A fixed disc must limit an exoskeleton's left knee to 120°, against a moving lug 40° wide that sweeps radii 38 to 46.5 mm, from 3.1 to 6.5 mm above the disc's seat, its middle going from 270° (straight) to 150°; angles run anticlockwise from forward, seen from the lug's side. The seat has a 73.9 mm pilot, M3 threads at 41.3 mm radius (42, 59, 121, 138, 224, 241, 299, 316°) and 4 mm pin holes at 40.5 mm (25, 155, 255, 285°); an encoder head covers 70 to 110° of the disc, with M3 screws at 77 and 103° on the 41.3 mm radius and a 3 mm lead passing 42 mm above the axis, and a sleeve surrounds everything at 46.9 mm radius. The ring that carries the moving lug has an encoder scale on its underside, which turns 5.8 mm above the seat at radii of 38.3 to 46.2 mm. A runaway strikes with about 520 Nm, and one disc is needed a year.

The moving lug needs 120° + 40° = 160° of free arc. Two fixed lugs, each 18° wide, therefore stand at 121° and 299°.

The disc is 2.7 mm thick and its lugs rise to 5.5 mm, 1 mm short of the moving ring and 0.3 mm short of the encoder scale on it. They overlap the moving lug by 2.4 mm in height and 8 mm in radius. The blow is 520 Nm / 0.042 m = 12.4 kN, or 645 MPa on that face, so I mill disc and lugs in one piece from 42CrMo4 plate tempered to a yield of 900 MPa.

Four pins take the blow in shear, 3.2 kN each. A countersunk screw goes through each lug and holds it down where it is struck; the other six sit in the face, flush, so the moving lug passes over them. The outside is 92 mm, inside the sleeve.

The part in build123d (millimetres):

```python
"""Left knee stop disc. Its seat is at Z = 64.9 and its lugs point to +Z; X is forward, Y up."""

import math
from build123d import *

HIP_RANGE = (-17, 103)
KNEE_RANGE = (0, 120)
CLEAR = {3: 3.4, 4: 4.5, 5: 5.5, 6: 6.6}
SINK = 2.24  # head of an ISO 10642 screw, in diameters
STOP_Z = 64.9
STOP_FACE = 67.6
STOP_LUG_END = 70.4
STOP_BORE_R = 37
MOUNT_R = 46  # outside of the disc and its lugs
FIXED_LUG, MOVING_LUG = 18, 40  # degrees
LUG_SPAN = KNEE_RANGE[1] - KNEE_RANGE[0] + MOVING_LUG + FIXED_LUG
STOP_LUGS = {f"{side} {joint}": [way * middle - 90 + end * LUG_SPAN / 2 for end in (-1, 1)]
             for side, way in (("left", 1), ("right", -1)) for joint, middle in (("hip", sum(HIP_RANGE) / 2), ("knee", -sum(KNEE_RANGE) / 2))}
STOP_SCREWS = (41.3, sorted(sum(STOP_LUGS.values(), [])))
ENCODER_SCREWS = (41.3, (77, 103))
STOP_PINS = (40.5, (25, 155, 255, 285))
PIN_D = 4
ENCODER_LEAD = (0, 42)
ENCODER_HOLE = 3.6


def polar(radius, angle):
    return radius * math.cos(math.radians(angle)), radius * math.sin(math.radians(angle))


def uneven(radius, angles):
    return [polar(radius, angle) for angle in angles]


def inboard(z):
    return Plane.XY.offset(z)


def chamfered(outline):
    points = []
    for k, (r, z, *size) in enumerate(outline):
        here = Vector(r, z)
        neighbours = [Vector(outline[i % len(outline)][:2]) for i in (k - 1, k + 1)]
        points += [here + (n - here).normalized() * size[0] for n in neighbours] if size else [here]
    return [(p.X, p.Y) for p in points]


def half_section(outline):
    return Face(Wire.make_polygon([(r, 0, z) for r, z in chamfered(outline)]))


def ring(r0, r1, z0, z1, mode=Mode.ADD, start=0, arc=360):
    revolve(Rot(0, 0, start) * half_section([(r0, z0), (r1, z0), (r1, z1), (r0, z1)]), Axis.Z, arc, mode=mode)


def bore(face, spots, outline):
    tool = Solid.revolve(half_section(outline), 360, Axis.Z)
    add([face.location * Pos(x, y) * tool for x, y in spots], mode=Mode.SUBTRACT)


def holes(face, spots, d, depth):
    bore(face, spots, [(0, 0), (d / 2, 0), (d / 2, -depth), (0, -depth)])


def sunk_holes(face, spots, m, depth):
    head, r = SINK * m / 2, CLEAR[m] / 2
    bore(face, spots, [(0, 0), (head, 0), (r, r - head), (r, -depth), (0, -depth)])


def stop_screws(joint):
    """The screws of a fixed stop disc: those in its lugs, and those in its face."""
    radius, angles = STOP_SCREWS
    return uneven(radius, STOP_LUGS[joint]), uneven(radius, [a for a in angles if a not in STOP_LUGS[joint]])


joint = "left knee"

in_lugs, in_face = stop_screws(joint)
with BuildPart() as part:
    ring(STOP_BORE_R, MOUNT_R, STOP_Z, STOP_FACE)
    for middle in STOP_LUGS[joint]:
        ring(STOP_BORE_R, MOUNT_R, STOP_FACE, STOP_LUG_END, start=middle - FIXED_LUG / 2, arc=FIXED_LUG)
    sunk_holes(inboard(STOP_LUG_END), in_lugs, 3, STOP_LUG_END - STOP_Z)
    sunk_holes(inboard(STOP_FACE), in_face, 3, STOP_FACE - STOP_Z)
    holes(inboard(STOP_FACE), uneven(*STOP_PINS), PIN_D, STOP_FACE - STOP_Z)
    holes(inboard(STOP_FACE), uneven(*ENCODER_SCREWS), CLEAR[3], STOP_FACE - STOP_Z)
    holes(inboard(STOP_FACE), [ENCODER_LEAD], ENCODER_HOLE, STOP_FACE - STOP_Z)

result = part.part
```
